- Drives the forward of two contra-rotating propellers on an underwater vehicle. A 6 mm shaft for the other one runs inside it, the opposite way; both turn at 1,500 rpm.
- Datum: the floor of the motor hub's 12 mm socket, 18 mm deep, with a set screw at 9.5 mm. Aft from there: bearings of 12 mm bore at 18 to 23 and 132 to 137 mm; a 12 mm shaft seal at 140 to 146; a fixed post with a 13 mm bore up to 197; the propeller's hub at 205 to 224; the other propeller from 230.
- Torque 0.4 N m, 1.2 at peak. Thrust pushes forward onto the second bearing.
- Sea water at 5 bar aft of the seal. The gap between the shafts must stay dry, and any leak must run out between the bearings.
- 10 a year.

316 stands the sea, and seals made for unhardened shafts can run on it once it is ground. The shaft is turned from tube, 12 mm outside and 7.2 mm inside, which leaves 0.6 mm round the inner shaft. Peak torque gives 1,200 x 6 / 1,772 = 4 MPa in the plain tube.

It is 229 mm long and ends 1 mm short of the other propeller. The aft end is bored in steps: 10 mm for a seal, which the sea presses onto its ledge, then 8 mm for a dry bush. One chucking keeps both true. A 2.5 mm cross hole at 116 mm lets out what passes.

Circlip grooves lie behind the second bearing, for the thrust, and at both ends of the propeller's hub. The hub takes a 3 mm key in a seat 1.2 mm deep. Where that seat overlaps the bush, only 0.8 mm of wall is left: the thinnest spot that carries torque. A flat meets the set screw.

The model, in CadQuery:

```python
"""Outer shaft. The sea presses the tail seal onto the ledge in its aft end, so the gap between the shafts stays dry. The bush stops on a second ledge, bored with the first."""

import cadquery as cq

FEATHER_W = 3
CIRCLIP_GROOVE_W = 1.1
AFT_SET_X = 1158.5
STERN_BEARINGS_X = (1167, 1281)
OUTER_X = 1149
OUTER_END_X = 1378
OUTER_FLAT = 5.5
TAIL_SEAL_D = 10
TAIL_SEAL_SEAT = 3.5
TAIL_BUSH_D = 8
TAIL_BUSH_L = 10
OUTER_BORE = 7.2
SHAFT_DRAIN_D, SHAFT_DRAIN_X = 2.5, 1265
PROP_KEY_X, PROP_KEY_L, PROP_KEY_SEAT = 1356, 12, 4.8  # DIN 6885 key; its seat from the axis
FORE_PROP_X = 1354
FORE_PROP_L = 19
CIRCLIPS_X = (STERN_BEARINGS_X[1] + 5, FORE_PROP_X - CIRCLIP_GROOVE_W, FORE_PROP_X + FORE_PROP_L)


def groove(x, width, r):
    """The corners of a groove in an outer face, between two points at the land's radius; r: (land, root)."""
    return (x, r[0]), (x, r[1]), (x + width, r[1]), (x + width, r[0])


length, r, bore, bush = OUTER_END_X - OUTER_X, TAIL_SEAL_D / 2, OUTER_BORE / 2, TAIL_BUSH_D / 2
ledge, floor = length - TAIL_SEAL_SEAT, length - TAIL_SEAL_SEAT - TAIL_BUSH_L
grooves = [p for x in CIRCLIPS_X for p in groove(x - OUTER_X, CIRCLIP_GROOVE_W, (6, 5.75))]  # DIN 471
seat = (length, r + 0.2), (length - 0.5, r), (ledge, r), (ledge, bush + 0.2), (ledge - 0.5, bush), (floor, bush), (floor, bore)
shaft = (
    cq.Workplane("XY")
    .polyline([(0, bore), (0, 5.6), (0.4, 6), *grooves, (length - 0.8, 6), (length, 5.7), *seat])
    .close()
    .revolve(360, (0, 0, 0), (1, 0, 0))
)

drain = cq.Workplane("XY", origin=(SHAFT_DRAIN_X - OUTER_X, 0, 0)).circle(SHAFT_DRAIN_D / 2).extrude(10, both=True)
key = (
    cq.Workplane("XY", origin=(PROP_KEY_X - OUTER_X + PROP_KEY_L / 2, 0, PROP_KEY_SEAT))
    .slot2D(PROP_KEY_L, FEATHER_W)
    .extrude(FEATHER_W)
)
flat = cq.Workplane("XY", origin=(AFT_SET_X - OUTER_X, 0, OUTER_FLAT)).box(5, 12, 2, centered=(True, True, False))

result = shaft.cut(drain).cut(key).cut(flat)
```
